- Corner of a pallet shuttle: takes the blow at the lane's end, carries a guide roller and holds a distance sensor.
- Datum: x outward from the side plate, y back from the block's front, z up from the rails' underside.
- Side plate, 10 mm: 11 mm holes at y = 65, z = 62 and 98; 10 mm dowel hole at y = 95, z = 80.
- Roller: 50 mm, axis upright at x = 87.5, y = 28; stack 22.5 mm high around z = 79.5. Its M8 screw, at y = 29.5, is driven from below.
- Sensor: M18 × 1 at x = 51.5, z = 79.5, looking forward.
- Strike plate on the front: M4 screws at x = 92, z = 102 and x = 29, z = 98.
- Rail: lip at x = 42 up to z = 50, web at x = 114. End wall overhead at z = 113.
- Blow at x = 72: about 9 kN at 0.8 m/s, more in a runaway at 1.02 m/s. Roller push up to 2.6 kN.
- 600 a year.

The blow lands 72 mm out from the side plate and tries to peel the block off. About its rear edge, 45 mm behind the screws, the two M10 screws share 9 × 72/45 = 14.4 kN, far enough within their strength to leave room for a runaway. The 10 mm dowel takes the shear, 9 kN/78.5 mm² = 115 MPa.

I mill it from S235 bar, as one solid piece holds roller, sensor and strike face in line. It is an L, 110 mm long: the arm passes 8 mm above the ledge, and a 35 mm leg reaches down beside the lip.

The roller sits in a pocket 23 mm high and 66 mm deep, open forward and toward the rail, with 11 mm corners for a 22 mm cutter. Its screw threads into the 21 mm roof, reached by a 16 mm hole through the floor. The sensor screws in from behind, 25 mm of thread, and looks out through the same pocket.

The part in CadQuery (millimetres):

```python
"""Right corner block."""

import cadquery as cq

HULL_W = 744
SHOULDER_Z = 113
SIDE_T = 10
SIDE_X = HULL_W / 2
PITCH = {3: 0.5, 4: 0.7, 6: 1, 8: 1.25, 10: 1.5, 12: 1, 18: 1, 22: 1}  # M12 x 1 and M18 x 1 sensors, M22 x 1 panel devices
WEB_X = 486
BLOCK_W, BLOCK_L, BLOCK_LEG, BLOCK_Z, BLOCK_ARM_Z, BLOCK_TOP = 106, 110, 35, 27, 58, SHOULDER_Z - 1
NOSE_Y, STRIKE_T = 580, 4
BLOCK_Y = NOSE_Y - STRIKE_T
POCKET_X, POCKET_Z, POCKET_H, POCKET_L, POCKET_R = 413, 79.5, 23, 66, 11
STRIKE_SCREWS = [(464, 102), (401, 98)]
STRIKE_TAP = 8
BLOCK_BOLT_Y, BLOCK_BOLT_ZS, BLOCK_TAP, ROLLER_TAP = 511, (62, 98), 18, 15
BLOCK_DOWEL_AT, BLOCK_DOWEL = (481, 80), (10, 24)  # it takes a blow's shear
GUIDE_ROLLER_D = 50
GUIDE_ROLLER_Y = 548
SIDE_PLAY = 1.5
GUIDE_ROLLER_X = WEB_X - SIDE_PLAY - GUIDE_ROLLER_D / 2
ECCENTRIC = 1.5
WRENCH_HOLE = 16
LANE_SENSOR_X = 423.5
LANE_SENSOR_TAP = 25


def core_depth(d, depth):
    return depth + 3 * PITCH[d]


def blind_taps(part, plane, places, d, depth):
    """Tapped holes in the part, each with its tap drill three pitches deeper."""
    return (
        part.copyWorkplane(plane)
        .pushPoints(places)
        .hole(d, depth)
        .pushPoints(places)
        .hole(d - PITCH[d], core_depth(d, depth))
    )


def dowel_holes(part, plane, places, d, length):
    """Reamed holes in the part, for dowels that stand out as far as a side plate is thick."""
    return (
        part.copyWorkplane(plane)
        .pushPoints(places)
        .hole(d, length - SIDE_T + 1)
        .pushPoints(places)
        .hole(d - 0.3, length - SIDE_T + 3)
    )


def block_outline():
    """The L of a corner block, from the side plate's outer face."""
    return (
        cq.Workplane("XZ")
        .polyline([(0, BLOCK_Z), (BLOCK_LEG, BLOCK_Z), (BLOCK_LEG, BLOCK_ARM_Z), (BLOCK_W, BLOCK_ARM_Z), (BLOCK_W, BLOCK_TOP), (0, BLOCK_TOP)])
        .close()
    )


BLOCK_SCREWS = [(x - SIDE_X, z) for x, z in STRIKE_SCREWS]
ROLLER_BOLT = (GUIDE_ROLLER_X - SIDE_X, BLOCK_Y - GUIDE_ROLLER_Y + ECCENTRIC)


def corner_block():
    """Its front is y = 0; the pocket for the guide roller opens forward and toward the rail."""
    pocket = (
        cq.Workplane("XY")
        .box(BLOCK_W, 2 * POCKET_L, POCKET_H, centered=(False, True, True))
        .edges("|X")
        .fillet(POCKET_R)
        .translate((POCKET_X - SIDE_X, 0, POCKET_Z))
    )
    block = (
        block_outline()
        .extrude(-BLOCK_L)
        .cut(pocket)
        .copyWorkplane(cq.Workplane("XY", origin=(0, 0, POCKET_Z)))
        .pushPoints([ROLLER_BOLT])
        .hole(WRENCH_HOLE, POCKET_Z)
    )

    front = cq.Workplane("XZ")  # local x, z
    side = cq.Workplane("ZY")  # local z, y
    pocket_roof = cq.Workplane("YX", origin=(0, 0, POCKET_Z + POCKET_H / 2))  # local y, x

    block = blind_taps(block, pocket_roof, [(ROLLER_BOLT[1], ROLLER_BOLT[0])], 8, ROLLER_TAP)
    block = blind_taps(block, side, [(z, BLOCK_Y - BLOCK_BOLT_Y) for z in BLOCK_BOLT_ZS], 10, BLOCK_TAP)
    block = dowel_holes(block, side, [(BLOCK_DOWEL_AT[1], BLOCK_Y - BLOCK_DOWEL_AT[0])], *BLOCK_DOWEL)
    return blind_taps(block, front, BLOCK_SCREWS, 4, STRIKE_TAP)


LANE_SENSOR_SEAT = (LANE_SENSOR_X - SIDE_X, BLOCK_L, POCKET_Z)


def make_right_corner_block():
    """The lane-end sensor screws in from behind and looks out through the pocket."""
    return (
        corner_block()
        .copyWorkplane(cq.Workplane("ZX", origin=LANE_SENSOR_SEAT))
        .pushPoints([(0, 0)])
        .hole(18 - PITCH[18], BLOCK_L - POCKET_L + POCKET_R)
        .pushPoints([(0, 0)])
        .hole(18, LANE_SENSOR_TAP)
    )


result = make_right_corner_block()
```
